Customers bolt their own grippers to a palletizing arm. This part turns the last joint's output into the standard face that those grippers expect.

Depths are below the joint housing's face, on the joint's axis:
- the output is a Ø105 spigot whose end lies 19 mm down; eight radial M4 countersunk screws enter it at 10 mm; a Ø4 pin stands out of its end at radius 48.5, midway between two screws;
- nothing of this part may touch the standing housing;
- the tool face lies 47 mm down, to ISO 9409-1-63-4-M6: Ø80 face, Ø40 centring, four M6 on a 63 mm circle, one Ø6 pin hole on the same circle.

It carries a 7 kg gripper with 20 kg, and up to 200 Nm of tilt. Grippers are changed often, so the threads must last. One per arm, 300 a year.

The two interfaces share an axis and must run true to each other, so the part is turned from 6061-T6 bar, and only the holes come afterwards.

At the top is a Ø105 socket that takes the joint's spigot on its floor, 19 mm down. Its rim ends 1 mm short of the housing. Eight countersunk holes and a pin hole match the joint. The outside is cut back to Ø115 over the screws, which leaves room for a cover band.

From there the body narrows through a cone to Ø94 and then to the standard's Ø80 at the tool face. The Ø40 centring runs right through as a bore.

The wear is in the M6 threads. They are 12 mm deep, twice their diameter, which aluminium needs. In a 200 Nm tilt, two screws share about 200 / 0.0445 = 4.5 kN. That depth gives strength, but it does not stop wear: steel screws that are changed often wear out a bare aluminium thread. So the four holes take stainless wire thread inserts M6 x 12, which bear the wear and can be replaced. Each hole is drilled Ø6.3 and 18 mm deep, and tapped for its insert, 7.3 mm across, to 15 mm; the metal there is 28 mm thick. The inserts are wound in until they lie just under the face, and their tangs are broken off and taken out, so that a longer screw can pass.

The part in CadQuery (millimetres):

```python
"""Tool flange."""

import math
import cadquery as cq

JOINT_GAP = 1  # between a housing and the link that turns against it
STEM_FLANGE_D = 80
TOOL_FACE, TOOL_PCD, TOOL_PILOT = 47, 63, 40  # ISO 9409-1-63-4-M6

SOCKET_D, REBATE_D, BORE_D, SOCKET_DEPTH = 118, 115, 105, 19  # outside, under the band, bore, depth
RING_SCREW, RING_SCREW_HOLE, RING_SCREWS, RING_SCREW_Z = 4, 4.5, 8, -10  # thread, clearance, count, place
DOWEL_D, DOWEL_LENGTH, DOWEL_R = 4, 10, 48.5  # diameter, length, radius
SUNK = 0.4  # a countersunk head lies this far under the face
INSERT_TAP = (7.3, 15)  # for a stainless wire thread insert M6 x 12: across the thread in the aluminium, and its depth
INSERT_PITCH = 1


def drill(d, depth):
    """A drilled hole up from the origin, d across to depth. It ends in the drill's point."""
    r = d / 2
    return (
        cq.Workplane("XZ")
        .polyline([(0, 0), (r, 0), (r, depth), (0, depth + r / math.tan(math.radians(59)))])
        .close()
        .revolve(360, (0, 0), (0, 1))
    )


outside, rebate, bore = SOCKET_D / 2, REBATE_D / 2, BORE_D / 2
pilot, stem = TOOL_PILOT / 2, STEM_FLANGE_D / 2
floor, face = -SOCKET_DEPTH, -TOOL_FACE

# half section (r, z), with its chamfers
profile = [
    (pilot, face + 0.5), (pilot + 0.5, face),
    (stem - 0.5, face), (stem, face + 0.5),
    (stem, face + 12),
    (47 - 1.5, face + 12), (47, face + 12 + 1.5),
    (47, floor - 9),
    (outside, floor - 2),
    (outside, floor),
    (rebate, floor),
    (rebate, -JOINT_GAP),
    (bore + 0.5, -JOINT_GAP), (bore, -JOINT_GAP - 0.5),
    (bore, floor),
    (pilot + 0.5, floor), (pilot, floor - 0.5),
]
body = cq.Workplane("XZ").polyline(profile).close().revolve(360, (0, 0), (0, 1))

# stem bolts, tapped for thread inserts
tap, thread = INSERT_TAP
core = drill(tap - INSERT_PITCH, thread + 3 * INSERT_PITCH).val()
stem_bolts = cq.Workplane("XY", origin=(0, 0, face)).polarArray(TOOL_PCD / 2, 45, 360, 4)
body = body.cut(stem_bolts.eachpoint(lambda loc: core.moved(loc)))
body = body.cut(stem_bolts.circle(tap / 2).extrude(thread))

# reamed pin hole in the tool face
body = body.cut(drill(6, 10).translate((TOOL_PCD / 2, 0, face)))

# countersunk ring screws through the socket's wall
for k in range(RING_SCREWS):
    a = 2 * math.pi * k / RING_SCREWS
    plane = cq.Plane(
        origin=(rebate * math.cos(a), rebate * math.sin(a), RING_SCREW_Z),
        xDir=(0, 0, 1),
        normal=(math.cos(a), math.sin(a), 0),
    )
    body = (
        body.copyWorkplane(cq.Workplane(plane))
        .pushPoints([(0, 0)])
        .cskHole(RING_SCREW_HOLE, 2.24 * RING_SCREW + 2 * SUNK, 90, depth=rebate - bore + 1)
    )

# dowel hole in the socket's floor, midway between two screws
a = math.pi / RING_SCREWS
dowel = (
    drill(DOWEL_D + 0.1, DOWEL_LENGTH / 2)
    .rotate((0, 0, 0), (1, 0, 0), 180)
    .translate((DOWEL_R * math.cos(a), DOWEL_R * math.sin(a), floor))
)
result = body.cut(dowel)
```
